Background: a wall sensor on a pool robot has an infrared emitter and a receiver side by side on one board. Light that leaks from one to the other inside the sensor looks like a wall. This part closes the sensor's front and keeps the two apart.

Measured from the seat's face, which at its middle lies about 1.3 mm behind the housing's front, as the front leans by 0.6 degrees of draft:
- The seat is an oval, 33.2 x 16.2 mm; the opening behind it is 30 x 13 mm, through about 1.2 mm of wall.
- The board's face lies 9.9 mm behind the seat's face. In its grooves the board can slip about 0.2 mm further back.
- Emitter and receiver stand 7.5 mm to each side of the middle, each with its solder joints inside a 9 mm circle.
- Each looks out through its own round window, 11 mm across and 1.5 thick, flush with this part's front.
- Liquid resin is poured round the back and must not reach emitter or receiver.
- Sun and chlorinated water; 40,000 a year.

Two tubes do both jobs. Each runs from its window back to the board, 9.9 mm, and stands on it round the emitter or receiver. Standing there does not seal them: if the board sits back in its grooves, a gap of about 0.2 mm is left, and liquid resin runs through it. So the tubes' ends get a thin bead of thick glue, coloured with carbon black to stop infrared, and the board is held against them until it sets. Then the resin stays out, and no light crosses between tube and board. The board itself is glass-epoxy, which passes some infrared, so its front needs copper round the emitter and the receiver, as far as their pads allow.

The tubes are 11.6 mm across at the board with a bore of 9.2 mm or slightly more, which clears the solder joints and leaves walls of about 1.1 mm. At a pitch of 15 mm, more than 3 mm stays free between them for the resin.

In front, an oval rim of 33 x 16 x 1.5 mm lies in the seat and stands about 0.2 mm proud of the housing, and a 29.7 x 12.7 mm step centres it in the opening. Each window drops into an 11.2 mm recess, 1.5 deep, and rests on the end of its tube.

The material is ASA coloured with carbon black, which lasts in the sun and is opaque to infrared too; many black dyes are not. Everything draws along one axis, so a plain injection mould without slides makes it.

The part in build123d (millimetres):

```python
"""Sensor bezel. Opaque, and its tubes are glued to the board's face: they keep the emitter's light from the receiver inside the sensor."""

import math
from build123d import *

WALL = 2.5
DRAFT = 1  # degrees on walls
RIB_DRAFT = 0.6  # degrees on ribs, bosses and bores
GAP = 0.3  # between mouldings that do not touch
EYE_Y = -234
EYE = (33, 16)
SENSOR_BOARD_Y = -221
REBATE, REBATE_LAP = 1.5, 1.5  # the rim's thickness, and how far it laps over the wall round the opening
TUBE_X = 7.5
TUBE_BORE = 9.2
TUBE_D = 11.6
WINDOW_D = 11
BOARD_T = 1.6


def lean(height, degrees=DRAFT):
    return abs(height) * math.tan(math.radians(degrees))


def both(places):
    return [(side * x, y) for x, y in places for side in (1, -1)]


def pins(places, d, root, tip, draft=RIB_DRAFT):
    """Round bosses or holes along z: d across at the tip, and wider at the root by their draft."""
    planes = [Plane((x, y, root), x_dir=(1, 0, 0), z_dir=(0, 0, math.copysign(1, tip - root))) for x, y in places]
    if not draft:
        return [Solid.make_cylinder(d / 2, abs(tip - root), plane) for plane in planes]
    return [Solid.make_cone(d / 2 + lean(tip - root, draft), d / 2, abs(tip - root), plane) for plane in planes]


TUBE_L = SENSOR_BOARD_Y - BOARD_T - EYE_Y - REBATE
TUBES = both([(TUBE_X, 0)])

wide, high = EYE
with BuildPart() as bezel:
    with BuildSketch():
        SlotOverall(wide, high)
    extrude(amount=REBATE)
    with BuildSketch():
        SlotOverall(wide - 2 * REBATE_LAP - GAP, high - 2 * REBATE_LAP - GAP)
    extrude(amount=REBATE - WALL)
    add(pins(TUBES, TUBE_D, 0, -TUBE_L))
    add(pins(TUBES, TUBE_BORE, -TUBE_L, 0) + pins(TUBES, WINDOW_D + 0.2, 0, REBATE, 0), mode=Mode.SUBTRACT)

result = bezel.part
```
